- Two of these guide a valve's wedge, one on each side, as it travels 52 mm.
- Distances are from the stem axis. The wedge's iron ear, as cast, is 5 mm thick and 33 mm high and ends at 39 mm. Rubber, moulded round the shoe once it is on the ear, reaches out to 33.5 mm and has to hold it.
- Channel in the body: as cast and coated, 10.5 mm wide, from 34.75 to 42.25 mm, with 1.25 mm rounded edges at its mouth and 1.75 mm rounded corners at its bottom.
- Load: up to 2.2 kN against one side of the channel, either way, while sliding.
- The shoe must bear the heat of vulcanising, and then water at 0 to 80 °C without grease.
- 6,000 a year.

PA6 slides on epoxy with little friction and survives the rubber mould. It also swells in water, and the channel is a raw casting. So I make the shoe 9.2 mm wide at its foot, which leaves 0.65 mm a side.

It is a cap that pushes over the ear, with 1.7 mm of plastic on each flank and 2 mm over the end. Its tip, at 41.5 mm, stays 0.75 mm off the channel's bottom. A length of 40 mm spreads the load: 36 mm of it is flat between the rounded corners, and with about 4.5 mm of depth bearing, 2.2 kN makes 13.6 MPa on average. Edges are rounded, so it doesn't dig into the coat.

The foot starts at 31.5 mm, so 2 mm of it is buried in the rubber. The slot is 36 mm high, 3 mm more than the ear, and rubber fills both ends. That keys the shoe up and down, but not outwards: the slot widens towards the foot, and rubber doesn't stick to bare PA6. In the body the channel's bottom keeps it on, but before that a bare shoe can be pulled off. So foot and slot get a bonding agent for rubber on PA6 before the shoe goes on the ear. Half a degree of draft, outside and in the slot, lets it leave a simple two-part mould.

The slot is 5.6 mm wide at its bottom and ends at 39.5 mm, because the ear is a raw casting too. In a slot of just 5 mm that ends at 39 mm, an ear slightly over size won't go in. This one takes an ear up to 0.5 mm too thick or too long, and rubber fills the play that is left.

The model, in OpenSCAD:

```openscad
// Guide shoe. A cap on each ear, which slides in the body's channel; the rubber surrounds its foot.
// Foot and slot get a bonding agent before it goes on the ear.

$fn = 96;

MOULD_DRAFT = 0.5;
EDGE = 2;
WEDGE_EDGE = 1;
EAR_Y = 39;
EAR_W = 5;
// Room for an ear cast over size: in width at the slot's bottom, and past the ear's end
SLOT_PLAY = 0.6;
SLOT_END_PLAY = 0.5;
SHOE_Y = 41.5;
// At the foot; leaves 0.65 a side in the cast and coated channel
SHOE_W = 9.2;
SHOE_H = 40;
SHOE_DEEP = 10;
SHOE_END = 2;

foot = SHOE_Y - SHOE_DEEP;
slot_w = EAR_W + SLOT_PLAY;
slot_y = EAR_Y + SLOT_END_PLAY;
slot_h = SHOE_H - 2 * SHOE_END;
arc_steps = 24;

// One drafted corner, with its outer end rounded
module corner_post() {
    arc_z = SHOE_DEEP - WEDGE_EDGE;
    arc_r = EDGE - arc_z * tan(MOULD_DRAFT) - WEDGE_EDGE / cos(MOULD_DRAFT);
    rotate_extrude()
        polygon(concat(
            [[0, 0], [EDGE, 0]],
            [for (i = [0 : arc_steps])
                let (a = MOULD_DRAFT + (90 - MOULD_DRAFT) * i / arc_steps)
                [arc_r + WEDGE_EDGE * cos(a), arc_z + WEDGE_EDGE * sin(a)]],
            [[0, SHOE_DEEP]]
        ));
}

module shoe_block() {
    hull()
        for (x = [-1, 1], y = [-1, 1])
            translate([x * (SHOE_W / 2 - EDGE), y * (SHOE_H / 2 - EDGE), 0])
                corner_post();
}

module shoe() {
    difference() {
        translate([0, -foot, 0])
            rotate([90, 0, 0])
                shoe_block();

        // Pocket for the ear, drafted on all four walls towards the foot
        spread = 2 * slot_y * tan(MOULD_DRAFT);
        translate([0, -slot_y, 0])
            rotate([-90, 0, 0])
                linear_extrude(height = slot_y, scale = [1 + spread / slot_w, 1 + spread / slot_h], slices = 1)
                    square([slot_w, slot_h], center = true);
    }
}

shoe();
```
